Controls and hydraulics at the back of a site robot need a weatherproof top that a fitter can lift away alone.

Heights are from its rim.
1. It covers an opening about 990 mm long, 625 mm wide in front and 880 mm at the rear. It sits on a foam seal along the sides and rear, and in front on the flange of point 3.
2. Cables and boxes below need the space up to 50 mm above the rim.
3. Fixing points inside: on each side, a steel post that leans in by 28 degrees, with an M8 thread 155 mm up and about 835 mm behind the front. In front, a flange that slopes back by 45 degrees, with two M6 threads 260 mm apart, 20 mm up.
4. It carries a 190 x 150 mm display on the left, which is put on from outside and has its case behind the wall, and a radio receiver and a 22 mm stop button in front, each with a cable.
5. Sun, rain, cement dust. Ten a year.

Ten a year rule out an injection mould, so the lid is formed from one ABS sheet over a simple tool and then drilled and routed. Paint keeps the sun off the plastic.

The posts and the front flange set the slopes: 28 degrees at the sides and 45 in front. The rear leans by 16 degrees. Every wall therefore leaves the tool freely and sheds water. The edges have a 50 mm outside radius, so the sheet stretches evenly round them.

The lid is 205 mm high with a 4 mm wall. About 1.1 m² of sheet weighs some 4.5 kg, an easy lift for one person.

Two 9 mm holes in the sides and two of 6.6 mm in front take the screws that draw it down on the seal and the front flange. The display and receiver have their own screw holes, the receiver also has a 14 mm cable hole, and the stop button has a 22.5 mm hole.

The display's case doesn't pass a 14 mm cable hole, so the wall has a window there, 165 mm wide and 105 mm high, between the two rows of screws. It takes a case of up to 163 x 103 mm with 1 mm to spare all round. The display's rim covers the window by 12 mm at the sides and 22 mm above and below, on a bead of sealant that keeps the rain out.

As the wall leans, a case 40 mm deep reaches down to 39 mm above the lid's rim, 11 mm into the space of point 2. The designer of the cables and boxes is therefore asked to keep them below 35 mm under the display.

The model, in build123d:

```python
"""Hood lid.

x runs to the right, y forward and z up from the ground: the rim lies at z = 885, and its front edge at y = 39.
"""

import functools
import math
from build123d import *

def sin(degrees):
    return math.sin(math.radians(degrees))


def cos(degrees):
    return math.cos(math.radians(degrees))


def tan(degrees):
    return math.tan(math.radians(degrees))


def corners(x, y):
    return [(i * x, j * y) for j in (-1, 1) for i in (-1, 1)]


SIDES = (1, -1)  # right, left
CLEAR = {3: 3.4, 4: 4.5, 5: 5.5, 6: 6.6, 8: 9, 10: 11, 12: 13.5, 16: 17.5}  # ISO 273 medium
SKIRT_TOP = 290
HOOD_RIM = 885
HOOD_TOP = 1090
WAIST_X, WAIST_Y, REAR_Y, FRONT_Y, SLOT_X = 354, 40, -990, 990, 175
REAR_FLARE, FRONT_FLARE, LEAN, DRAFT = 7.5, 8.5, 4, 3
LID_SIDE_SLOPE = 28
LID_REAR_SLOPE = 16
LID_FRONT_SLOPE = 45
CORNER_R = 50
SHELL_T = 4
BAND_T = 10
SEAM = 1
REAR_SCREWS = [-66 - 152 * k for k in range(6)]  # along the wall from the waist
POST_U = REAR_SCREWS[-1]
LID_SCREW_Z = 1040
LID_FRONT_SCREWS = (-130, 130)
LID_FRONT_Z = 905
DISPLAY_U = -405
DISPLAY_Z = 988
DISPLAY_SCREWS = corners(80, 60)
DISPLAY_WINDOW = (165, 105, 3)  # width, height and corner radius: the display's case passes here
RECEIVER_X, RECEIVER_Z, RECEIVER_SCREWS = -215, 930, [(-20, 0), (20, 0)]
STOP_U, FRONT_STOP_U, NOSE_STOP_U, SWITCH_Z, LID_STOP, PANEL_HOLE = -360, 620, -130, 600, (130, 960), 22.5  # right flank, nose and front of the lid


def rod(at, along, d, length, mode=Mode.ADD):
    add(Solid.make_cylinder(d / 2, length, Plane(at, z_dir=along)), mode=mode)


def drilled(at, along, d, depth):
    rod(at, along, d, depth, Mode.SUBTRACT)


def wall(x, y, z, heading, lean):
    """A wall through the point that faces the heading and leans in: x runs along it, y up it, z out of it."""
    return Plane((x, y, z), x_dir=(-sin(heading), cos(heading), 0), z_dir=(cos(heading) * cos(lean), sin(heading) * cos(lean), sin(lean)))


def on(plane, u, z, side=1, out=0):
    """The place on a right-hand wall at u along it and height z, or its twin on the left."""
    p, x, n = plane.from_local_coords((u, (z - plane.origin.Z) / plane.y_dir.Z, out)), plane.x_dir, plane.z_dir
    return Plane((side * p.X, p.Y, p.Z), x_dir=(x.X, side * x.Y, 0), z_dir=(side * n.X, n.Y, n.Z))


def both(plane):
    return [on(plane, 0, plane.origin.Z, side) for side in SIDES]


def level(z, up=1):
    return Plane((0, 0, z), z_dir=(0, 0, up))


def pierce(place, d, points=((0, 0),)):
    for x, y in points:
        drilled(place.from_local_coords((x, y, 2 * BAND_T)), -place.z_dir, d, 4 * BAND_T)


def hull(walls, out=0):
    """The body inside the walls, grown by out, with every edge rounded."""
    with BuildPart() as part:
        Box(5000, 5000, 5000)
        for plane in walls:
            split(bisect_by=plane.offset(-CORNER_R), keep=Keep.BOTTOM)
        offset(amount=CORNER_R + out, kind=Kind.ARC)
    return part.part


RIM_IN = (HOOD_RIM - SKIRT_TOP) * tan(LEAN)
REAR_SIDE = wall(WAIST_X, WAIST_Y, SKIRT_TOP, REAR_FLARE, LEAN)
FRONT_SIDE, FRONT_END = wall(WAIST_X, WAIST_Y, SKIRT_TOP, -FRONT_FLARE, LEAN), wall(SLOT_X, FRONT_Y, SKIRT_TOP, 90 - DRAFT, LEAN)
LID_SIDE = wall(WAIST_X - RIM_IN * cos(REAR_FLARE), WAIST_Y - RIM_IN * sin(REAR_FLARE), HOOD_RIM, REAR_FLARE, LID_SIDE_SLOPE)
LID_FRONT = wall(0, WAIST_Y - SEAM, HOOD_RIM, 90, LID_FRONT_SLOPE)
LID = [*both(LID_SIDE), wall(0, REAR_Y + RIM_IN, HOOD_RIM, -90, LID_REAR_SLOPE), LID_FRONT, level(HOOD_TOP), level(HOOD_RIM - 150, -1)]
DISPLAY, RECEIVER = on(LID_SIDE, DISPLAY_U, DISPLAY_Z, -1), on(LID_FRONT, -RECEIVER_X, RECEIVER_Z)
STOP_PLACES = {"rear": on(REAR_SIDE, STOP_U, SWITCH_Z), "lid": on(LID_FRONT, *LID_STOP), "right": on(FRONT_SIDE, FRONT_STOP_U, SWITCH_Z), "left": on(FRONT_END, NOSE_STOP_U, SWITCH_Z, -1)}
ON_LID_FRONT = [on(LID_FRONT, u, LID_FRONT_Z) for u in LID_FRONT_SCREWS]


@functools.cache
def make_hood_lid():
    with BuildPart() as part:
        add(hull(LID))
        add(hull(LID, -SHELL_T), mode=Mode.SUBTRACT)
        split(bisect_by=level(HOOD_RIM))
        for side in SIDES:
            pierce(on(LID_SIDE, POST_U, LID_SCREW_Z, side), CLEAR[8])
        pierce(DISPLAY, CLEAR[4], DISPLAY_SCREWS)
        pierce(RECEIVER, CLEAR[5], RECEIVER_SCREWS)
        with BuildSketch(DISPLAY):
            RectangleRounded(*DISPLAY_WINDOW)
        extrude(amount=2 * SHELL_T, both=True, mode=Mode.SUBTRACT)
        pierce(RECEIVER, 14)
        for place in ON_LID_FRONT:
            pierce(place, CLEAR[6])
        pierce(STOP_PLACES["lid"], PANEL_HOLE)
    return part.part


result = make_hood_lid()
```
